- Covers the top and the outer side of the left rubber track on a stair-climbing trolley, and keeps hands and straps off the moving belt.
- x is forward from the mast line; heights are from the ground line.
- Belt: 40 wide. The lugs of its upper run reach 140 high. It turns round a roller at x 656, 70 high, with lug tips 70 from that axis. In front it must stay bare to meet the stairs.
- Above: the closed deck comes down to 147.
- Frame beam: 50 wide, centred inside the belt's loop, 28 to 68 high. Its outer side has M4 threads 36 high, at x 11 and 557.
- Behind: a plate on the beam's side. Its front edge leans back from x -13 at 50 high to x -27 at 140.
- Above that plate: a separate rear guard, which covers the belt from there on. Its outer wall, in line with this one, ends 140.5 high; its top ends at x -10, 145.6 high.
- In front: a plate from x 583, up to 99 high.
- A separate flat wall closes the inner side.
- Outdoors; 600 a year.

There are 7 mm between the lugs and the deck. A top in 1.5 mm sheet at 145 high leaves 3.5 mm over the lugs and 2 mm under the deck. Ribs or a thicker top would use that up.

The part is an angle: a top 53 mm wide and an outer wall, with one bend. If the inner wall were bent on too, the deep, narrow channel would foul the press brake at its second bend, so that wall is a separate plate, welded on.

The outer wall lies on the beam's side, 5 mm from the belt. Two tabs, 25 mm wide, reach down to the threads. The rear edge follows the leaning plate 1 mm ahead of it up to 140 high, then steps forward to x -12 to clear the rear guard, and a notch passes 1 mm over the front plate. The top ends 21 mm ahead of the roller's axis, which leaves the belt's front bare.

The steel is DC01, laser-cut and bent, and powder coated against rain.

The model, in OpenSCAD:

```openscad
// Left guard. Top and outer wall. The inner wall is stitch-welded on, where one deep channel would hit the press brake

$fn = 96;

BEAM_W = 50;
HINGE = [-55, 157];
APEX_R = 25;
GUSSET_X = -13;
GUSSET_Z = 50;
TIP_X = 583;
TIP_Z = [18, 99];
SHEET = 1.5;
SHEET_R = 1.5;
GUARD_TOP = 145;
GUARD_X = [-12, 677];
GUARD_NOSE = 652;
GUARD_SEAM = 140;
TAB_X = [11, 557];
TAB_W = 25;
TAB_Z = 29;
TAB_SCREW_Z = 36;
GUARD_LOW = 50.5;
CLEARANCE = 4.5;  // M4
eps = 0.01;

function polar(centre, r, angle) = centre + r * [cos(angle), sin(angle)];

// A w by h block, back and down from the origin, with its corner at the origin rounded.
module rounded_corner(w, h, r) {
    hull() {
        translate([-w, -h]) square([w - r, h]);
        translate([-w, -h]) square([w, h - r]);
        translate([-r, -r]) circle(r);
    }
}

// A bent L with its outer corner at (x, 0): the web runs back by w, the leg down by h.
module angle_section(x, w, h, t, r) {
    translate([x, 0])
        difference() {
            rounded_corner(w, h, r + t);
            translate([-t, -t]) rounded_corner(w, h, r);
        }
}

// x at that height of the line one millimetre ahead of the gusset.
function gusset_front(z) =
    let (
        gusset = [GUSSET_X, GUSSET_Z],
        run = HINGE - gusset,
        heading = atan2(run[1], run[0]) - asin(APEX_R / norm(run)),
        start = polar(gusset, 1, heading - 90)
    )
    start[0] + (z - start[1]) / tan(heading);

// The front guard's side view, between those heights.
module guard_side(low, top) {
    notch_x = TIP_X - 1;
    notch_z = TIP_Z[1] + 1;
    bend = GUARD_TOP - SHEET - SHEET_R - 1;
    tabs = [for (x = TAB_X) each [
        [x - TAB_W / 2, low], [x - TAB_W / 2, TAB_Z],
        [x + TAB_W / 2, TAB_Z], [x + TAB_W / 2, low]
    ]];
    difference() {
        polygon(concat(
            [[GUARD_X[0], top], [GUARD_X[0], GUARD_SEAM],
             [gusset_front(GUARD_SEAM), GUARD_SEAM], [gusset_front(low), low]],
            tabs,
            [[notch_x, low], [notch_x, notch_z], [GUARD_NOSE, notch_z],
             [GUARD_X[1], bend], [GUARD_X[1], top]]
        ));
        for (x = TAB_X)
            translate([x, TAB_SCREW_Z]) circle(d = CLEARANCE);
    }
}

intersection() {
    rotate([90, 0, 90])
        linear_extrude(2 * (GUARD_X[1] + eps), center = true)
            translate([0, GUARD_TOP])
                angle_section(BEAM_W / 2 + SHEET, BEAM_W + 2 * SHEET, GUARD_TOP, SHEET, SHEET_R);
    rotate([90, 0, 0])
        linear_extrude(2 * BEAM_W, center = true)
            guard_side(GUARD_LOW, GUARD_TOP + eps);
}
```
